A small servo motor has to be joined to a flat strain wave reducer, and the reducer's grease must not get out past it. Datum: the motor's flange face, z = 0, and the common axis.

Motor: 40 mm frame, pilot 30 mm, 2.5 high, four M3 x 8 screws on 46, at 45°, through its 5 mm flange. Reducer: case 62 mm, its rear face at z = 7; eight M3 screws on 56, the first at 22.5°, run through it and through your part into the housing. Both sit in the housing's 62 H7 bore, whose floor is at z = 0, round a 44 mm square opening for the motor. Inside turns a hub of 16 mm, which widens to 42 from z = 11.5. O-rings with 1 mm cord are available: 30 bore for the motor side, 46 for the reducer side.

Reducer peak torque 37 N m, tilting load up to 70 N m. 300 a year.

Only 3 mm of each motor screw is left for a thread, one diameter. That is enough in steel and thin in aluminium, so this is C45, turned, then grooved, drilled and tapped, and blackened.

The ring is 7 mm thick, 62 h6 outside and 30 H7 inside, so it centres the motor in the housing's bore. Eight clear holes of 3.4 mm let the long screws clamp reducer and ring to the housing together. The 37 N m passes in that joint and never reaches the motor's screws.

The four M3 threads are 3.8 mm long, in blind holes 4.6 mm deep, because through holes would leak. The reducer's O-ring groove, 0.75 deep, runs over them and still leaves 1.65 mm of metal, or 0.9 mm at the point that a 2.5 mm drill leaves. The motor's O-ring lies in a step at the mouth of the bore, 1.5 mm wide and 0.75 deep, round the pilot. A 0.7 mm chamfer leads the ring into its bore.

The part in CadQuery (millimetres):

```python
"""J6 adapter."""

import cadquery as cq

PLAY = 0.04  # comes off a spigot
PITCH = {3: 0.5, 4: 0.7, 5: 0.8, 6: 1, 8: 1.25, 10: 1.5, 12: 1.75, 16: 2}
CLEARANCE = {3: 3.4, 4: 4.5, 5: 5.5, 6: 6.6, 8: 9, 10: 11, 16: 17.5}


def bolt_circle(count, d, start=0):
    return cq.Workplane("XY").polarArray(d / 2, start, 360, count)


class Servo:
    """A servo motor; its flange is z = 0, and its shaft points to +z."""

    def __init__(self, pilot_d, circle, screw):
        self.pilot_d = pilot_d
        self.circle = circle
        self.screw = screw


SMALL = Servo(pilot_d=30, circle=46, screw=3)  # 40 frame, 100 W


class Harmonic:
    """A strain wave reducer: its flange, with through holes."""

    def __init__(self, flange_d, flange_screws):
        self.flange_d = flange_d
        self.flange_screws = flange_screws  # count, circle, size


CSD17 = Harmonic(flange_d=62, flange_screws=(8, 56, 3))  # flat, at J6
J6_ADAPTER_T = 7
J6_ADAPTER_HOLES = bolt_circle(*CSD17.flange_screws[:2], start=22.5).circle(CLEARANCE[CSD17.flange_screws[2]] / 2).extrude(J6_ADAPTER_T)
# Tapped holes stand at the major diameter for the length of the thread.
J6_ADAPTER_THREADS = (
    bolt_circle(4, SMALL.circle, start=45)
    .circle((SMALL.screw - PITCH[SMALL.screw]) / 2)
    .extrude(4.6)  # blind, to keep the grease in
    .union(bolt_circle(4, SMALL.circle, start=45).circle(SMALL.screw / 2).extrude(3.8))
)
J6_GROOVE = (1.5, 0.75)
J6_RINGS = (SMALL.pilot_d, 46)
J6_ADAPTER_OUTSIDE = [(CSD17.flange_d / 2 - 0.7, 0), ((CSD17.flange_d - PLAY) / 2, 0.7), ((CSD17.flange_d - PLAY) / 2, J6_ADAPTER_T)]
J6_ADAPTER_INSIDE = [(SMALL.pilot_d / 2, J6_ADAPTER_T), (SMALL.pilot_d / 2, J6_GROOVE[1]), (SMALL.pilot_d / 2 + J6_GROOVE[0], J6_GROOVE[1]), (SMALL.pilot_d / 2 + J6_GROOVE[0], 0)]

groove = (
    cq.Workplane("XY", origin=(0, 0, J6_ADAPTER_T - J6_GROOVE[1]))
    .circle(J6_RINGS[1] / 2 - 0.25 + J6_GROOVE[0])
    .circle(J6_RINGS[1] / 2 - 0.25)
    .extrude(J6_GROOVE[1])
)

adapter = (
    cq.Workplane("XZ")
    .polyline(J6_ADAPTER_OUTSIDE + J6_ADAPTER_INSIDE)
    .close()
    .revolve(360, (0, 0, 0), (0, 1, 0))
    .cut(groove)
    .cut(J6_ADAPTER_HOLES)
    .cut(J6_ADAPTER_THREADS)
)

result = adapter
```
